Slot-type photo sensors tell a linear axis that its carriage nears the end of travel. This part hangs from the carriage and interrupts their light.

Heights are down from the carriage's inner roof; sideways sizes from the centre plane of the sensors' slots.
- Sensor slots: 5 wide, open at 32 down, bottom at 41 down.
- A sensor, once covered, must stay covered for 74 mm of travel.
- Two M4 threads in the roof, 40 apart along the travel, 12 inboard.
- Two Ø42 rollers turn on either side, 135 apart, midway about the threads.
- The carriage's skirt is 9 outboard.
- The position must be adjustable sideways, to centre it in the slots.
- Speed up to 1.3 m/s, with hard braking; no other load.
- 300 pieces a year.

A bent strip is all this needs: a foot on the roof and a blade hanging from it. Laser cutting and one bend make it from 2 mm S355, which is zinc plated against rust.

The blade is 80 mm long. That covers a sensor for the 74 mm asked for, with 6 to spare, and leaves 6.5 mm to the roller at each end. It hangs 39 mm down, 7 into the slots and 2 short of their bottom.

In a 5 mm slot, 2 mm of steel leaves 1.5 mm on each side. The screw holes in the foot are therefore slots that allow 1.5 mm of shift either way, enough to centre the blade. The foot points inboard, over the threads, because the skirt leaves only 9 mm outboard. It is 20 mm wide, with the screws 12 mm from the blade's middle. The bend has an inner radius of 3 mm, and the free corners are rounded.

The model, in build123d:

```python
"""Sensor flag. The foot lies under z = 0; the blade hangs about y = 0."""

from math import radians, tan
from build123d import *

CLEARANCE = {3: 3.4, 4: 4.5, 5: 5.5, 6: 6.6, 8: 9.0, 10: 11.0}
FLAG_L, FLAG_H, FLAG_FOOT, FLAG_T, FLAG_BEND_R, FLAG_CORNER_R = 80, 39, 20, 2, 3, 3
FLAG_SCREW_PITCH = 40
FLAG_SCREW_IN = 12
FLAG_SHIFT = 1.5
FLAG_SCREWS = [(way * FLAG_SCREW_PITCH / 2, -FLAG_SCREW_IN) for way in (-1, 1)]


def outline(points):
    """A face through corners (u, v), or (u, v, radius) where they are rounded."""
    corners, edges, ends = [Vector(p[:2]) for p in points], [], []
    for k, (point, corner) in enumerate(zip(points, corners)):
        back, on = (corners[k - 1] - corner).normalized(), (corners[(k + 1) % len(corners)] - corner).normalized()
        reach = point[2] / tan(radians(back.get_angle(on)) / 2) if point[2:] else 0
        ends.append((corner + back * reach, corner + on * reach))
        if reach:
            edges.append(Edge.make_tangent_arc(ends[-1][0], -back, ends[-1][1]))
    edges += [Edge.make_line(a[1], b[0]) for a, b in zip(ends, ends[1:] + ends[:1]) if (a[1] - b[0]).length > 1e-6]
    face = Face(Wire(edges))
    return face if face.normal_at().Z > 0 else -face


t, r = FLAG_T, FLAG_BEND_R
toe = t / 2 - FLAG_FOOT
with BuildPart() as flag:
    extrude(Plane.YZ * outline([(t / 2, 0, r + t), (toe, 0), (toe, -t), (-t / 2, -t, r), (-t / 2, -FLAG_H), (t / 2, -FLAG_H)]), FLAG_L / 2, both=True)
    fillet(flag.edges().filter_by(Axis.Y).group_by(Axis.Z)[0] + flag.edges().filter_by(Axis.Z).group_by(Axis.Y)[0], FLAG_CORNER_R)
    with BuildSketch():
        with Locations(*FLAG_SCREWS):
            SlotCenterToCenter(2 * FLAG_SHIFT, CLEARANCE[4], rotation=90)
    extrude(amount=-t, mode=Mode.SUBTRACT)

result = flag.part
```
